Design the fixed counter blade of bypass pruning shears. It cradles a green stem up to 18 mm thick while a moving blade slices past its flat face.

Datum: pivot axis in that flat face; y toward the jaws, z away from the blade.

- The carrying arm has its seat at z = 3 mm and two studs that are riveted into 6 mm holes at (-21, 7.5) and (-10, -6.5). The rivets must stay below the sliding face.
- The pivot bolt has a hexagon neck, 6.8 mm across flats, which must not turn in this part.
- When shut, the blade's edge is an arc through (-33.2, 52.8), (-29.5, 29) and (-11.5, 5). From its tip down to y = 20 it must lie covered, at least 1 mm behind this part's edge.
- The stem pushes with up to 1,056 N, 27 mm from the pivot.
- Sap and water are always present; sap must not glue the faces together.
- Yearly need: 100,000.

A flat plate does this job, so I blank it from 3.5 mm stainless 420, harden it to 52 HRC and grind 0.25 mm off each face, down to 3 mm. Stainless suits a part that is always wet with sap.

The edge is hollow, so a stem settles into it and doesn't slide to the tip. It keeps a 1 mm land square to the shear face, then falls away at 60 degrees; this edge supports the stem and needn't be keen. Behind it, a 1.2 mm strip stays flat for the blade to run on. Then comes a ground groove, 0.6 mm deep, which takes the sap.

The hexagon hole is 6.95 mm across flats, 0.15 mm over the bolt's neck, with 0.4 mm corner radii. Both stud holes are countersunk by 0.7 mm from the shear face, so the riveted metal can hold the plate without standing proud. A chamfer thins the tip for reaching between stems.

The part in FreeCAD (millimetres):

```python
"""Hook."""

from math import cos, radians, sin, tan
import FreeCAD as App
import Part
from FreeCAD import Vector

STEEL = 3
KEY_AF = 6.95
HOOK_STUDS, HOOK_STUD_D = [(-21, 7.5), (-10, -6.5)], 6
COUNTERSINK = 0.7
SAP_LAND, SAP_DEEP, SAP_SLOPE = 1.2, 0.4, 12  # groove behind the hook's edge
WHEEL_OVER = 1  # a ground face runs on so far past its line
HOOK_BEVEL, HOOK_LAND = 60, 1
TIP_BEVEL, TIP_LAND = 40, 1.8


def outside(points, gap):
    """The run that lies gap outside this one."""
    spots = [Vector(*p) for p in points]
    ways = [(b - a).normalize() for a, b in zip(spots[:1] + spots, spots[1:] + spots[-1:])]
    return [(p.x + w.y * gap, p.y - w.x * gap) for p, w in zip(spots, ways)]


THROAT = [(6.5, 11.5), (2, 12), (-3, 11), (-8.5, 9.5), (-13, 10.5), (-17, 13), (-24, 23.5), (-28.5, 33), (-30.5, 40)]
HOOK_EDGE = outside(THROAT, 0.7) + [(-30.8, 48), (-31, 54)]
HOOK_TIP = [(-28, 56.5), (-34.3, 54), (-37.5, 49)]  # foot of the tip's chamfer
HOOK_NOSE = [(-32.5, 55.5), (-35, 53), (-36, 49)]
HOOK_BACK = [(-36.5, 40), (-36, 29.5), (-33.5, 17), (-30, 9.5)]
HOOK_HEEL = [(-21.5, -3), (-18.5, -7.5), (-12, -14), (-5, -12.5), (4, -11), (10.5, -5), (11, 3), (9, 8)]


def spline(points):
    """The smooth curve through these points."""
    curve = Part.BSplineCurve()
    curve.interpolate([Vector(*p) for p in points])
    return curve


def bevel(edge, z, angle):
    """What is ground off left of an edge: from height z, upward for a positive angle and downward for a negative one."""
    rise = (STEEL + 0.2 - abs(z)) * (1 if angle > 0 else -1)
    run = rise / tan(radians(angle))
    start = edge.valueAt(edge.FirstParameter) + Vector(0, 0, z)
    along, back = edge.tangentAt(edge.FirstParameter), -WHEEL_OVER
    left = Vector(0, 0, 1).cross(along)
    corners = [(back, back * rise / run), (run, rise), (back, rise)]
    points = [start + left * x + Vector(0, 0, y) for x, y in corners]
    profile = Part.makePolygon(points + points[:1])
    return Part.Wire([edge]).makePipeShell([profile], True, False)


def hook_edges():
    """The hook's edge and the chamfer on its tip, both drawn on past the tip, and the foot of the sap groove."""
    x, y = HOOK_EDGE[-1]
    edge = spline(HOOK_EDGE[1:] + [(x, y + 3)]).toShape()
    tip = Part.Arc(*[Vector(*p) for p in HOOK_TIP]).toShape()
    groove = spline(outside(HOOK_EDGE, -SAP_LAND - WHEEL_OVER)[4:])
    length = groove.length()
    return edge, tip, groove.toShape(groove.parameterAtDistance(0.2 * length), groove.parameterAtDistance(0.85 * length))


def bolt_key():
    """The hexagon in the hook that keeps the bolt from turning."""
    radius = KEY_AF / cos(radians(30)) / 2
    points = [Vector(radius * cos(radians(a)), radius * sin(radians(a)), 0) for a in range(0, 360, 60)]
    key = Part.Face(Part.makePolygon(points + points[:1])).extrude(Vector(0, 0, STEEL))
    return key.makeFillet(0.4, [e for e in key.Edges if e.BoundBox.ZLength > STEEL / 2])


edge, tip, groove = hook_edges()

# outline with the stud holes, countersunk from the shear plane
heel_line = Part.makePolygon([Vector(*p) for p in [HOOK_BACK[-1], (-25.5, -0.5), HOOK_HEEL[0]]])
outline = Part.Wire(
    [
        spline(HOOK_EDGE).toShape(),
        spline(HOOK_EDGE[-1:] + HOOK_NOSE).toShape(),
        spline(HOOK_NOSE[-1:] + HOOK_BACK).toShape(),
        *heel_line.Edges,
        spline(HOOK_HEEL + HOOK_EDGE[:1]).toShape(),
    ]
)
hook = Part.Face(outline).extrude(Vector(0, 0, STEEL))
for x, y in HOOK_STUDS:
    hook = hook.cut(Part.makeCylinder(HOOK_STUD_D / 2, STEEL, Vector(x, y, 0)))
    hook = hook.cut(Part.makeCone(HOOK_STUD_D / 2 + COUNTERSINK, HOOK_STUD_D / 2, COUNTERSINK, Vector(x, y, 0)))

result = (
    hook.cut(bolt_key())
    .cut(bevel(edge, HOOK_LAND, HOOK_BEVEL))
    .cut(bevel(tip, TIP_LAND, TIP_BEVEL))
    .cut(bevel(groove, SAP_DEEP, -SAP_SLOPE))
)
Part.show(result)
```
